One sheet is wanted for both cores of a hybrid stepper rotor. Each core is 7.5 mm long, and a ring magnet, 14.5 × 9 × 1.5 mm, lies between them. The teeth of one core must stand half a tooth pitch from those of the other.

Referred to the rotor's axis: the cores slide onto a sleeve 8.97 mm across with a flat 4.17 mm from the axis, which runs the full length and drives both. The stator's bore is 16.14 mm, and its teeth are 0.5 mm wide at a pitch of 7.2 degrees. The air gap should be 0.07 mm. Torque reaches about 33 mN m, and speed 2,400 rpm.

The sheets of a core must hold together for handling, with nothing standing out toward the magnet. Thirty go into each motor, so the yearly number is 45,000.

With a 7.2 degree pitch the rotor has fifty teeth. I put the bore's flat a quarter pitch off a tooth. A core turned over on the sleeve then stands half a pitch from the other, so one die serves both cores. The flat sets that angle only roughly: it is 1.65 mm to each side of its middle, so 0.03 mm of play lets a core turn about 1 degree either way, and the two could be 2 degrees out of the 3.6 wanted. A toothed jig must therefore hold the cores half a pitch apart while the bond cures.

The sheet is 0.5 mm electrical steel, stamped, and 15 make a core. Four half-sheared studs at radius 6.1 lock the sheets together. They lie midway between bore and tooth roots, with about 1 mm of metal on each side. They stand out on one face only, which goes away from the magnet and also shows the assembler which way round a core is.

Teeth are 0.5 mm wide and 0.35 high on a 16 mm circle. The die leaves stock on their tips, which are ground true on the bare rotor, before its bearings go on. The 9 mm bore slides on the sleeve with 0.03 mm of play for the bond.

The part in FreeCAD (millimetres):

```python
"""Rotor lamination."""

import math
import FreeCAD as App
import Part
from FreeCAD import Vector

SHEET_T = 0.5
ROTOR_TEETH = 50
ROTOR_D = 16
STUD_D, STUD_H, STUD_GRIP = 1, 0.25, 0.01  # half-sheared studs, by which each die locks its sheets into a stack
ROTOR_STUD_R = 6.1
ROTOR_STUDS = 4
TOOTH_W, TOOTH_H = 0.5, 0.35
CORE_BORE, CORE_FLAT = 9, 4.2
TOOTH_ANGLE = 360 / ROTOR_TEETH


def polar(radius, angle):
    return Vector(radius * math.cos(math.radians(angle)), radius * math.sin(math.radians(angle)), 0)


CORE_STUDS = [polar(ROTOR_STUD_R, (k + 0.5) * 360 / ROTOR_STUDS) for k in range(ROTOR_STUDS)]


def studs(sheet, places):
    """Half shears in the sheet: a pit below, and above it a stud that is tight in the next sheet's pit."""
    pits = [Part.makeCylinder(STUD_D / 2, STUD_H, p) for p in places]
    tops = [Part.makeCylinder((STUD_D + STUD_GRIP) / 2, STUD_H, p + Vector(0, 0, SHEET_T)) for p in places]
    return sheet.cut(pits).multiFuse(tops).removeSplitter()


def tooth_half(radius):
    """Half the angle that a tooth takes at a radius."""
    return math.degrees(math.asin(TOOTH_W / 2 / radius))


def tooth(angle, root, tip):
    return [polar(r, angle + side * tooth_half(r)) for r, side in ((root, -1), (tip, -1), (tip, 1), (root, 1))]


def rotor_teeth(tip=ROTOR_D / 2):
    """The teeth stand a quarter pitch off the flat, so a sheet turned over is half a pitch on."""
    return [p for n in range(ROTOR_TEETH) for p in tooth((n + 0.25) * TOOTH_ANGLE, ROTOR_D / 2 - TOOTH_H, tip)]


outline = rotor_teeth()
sheet = Part.Face(Part.makePolygon(outline + outline[:1])).extrude(Vector(0, 0, SHEET_T))

bore = Part.makeCylinder(CORE_BORE / 2, SHEET_T)
bore = bore.cut(Part.makeBox(CORE_BORE, 2 * CORE_BORE, 3 * SHEET_T, Vector(CORE_FLAT, -CORE_BORE, -SHEET_T)))
sheet = sheet.cut(bore)

sheet = studs(sheet, CORE_STUDS)  # each core's studs point away from the magnet

result = sheet
Part.show(result)
```
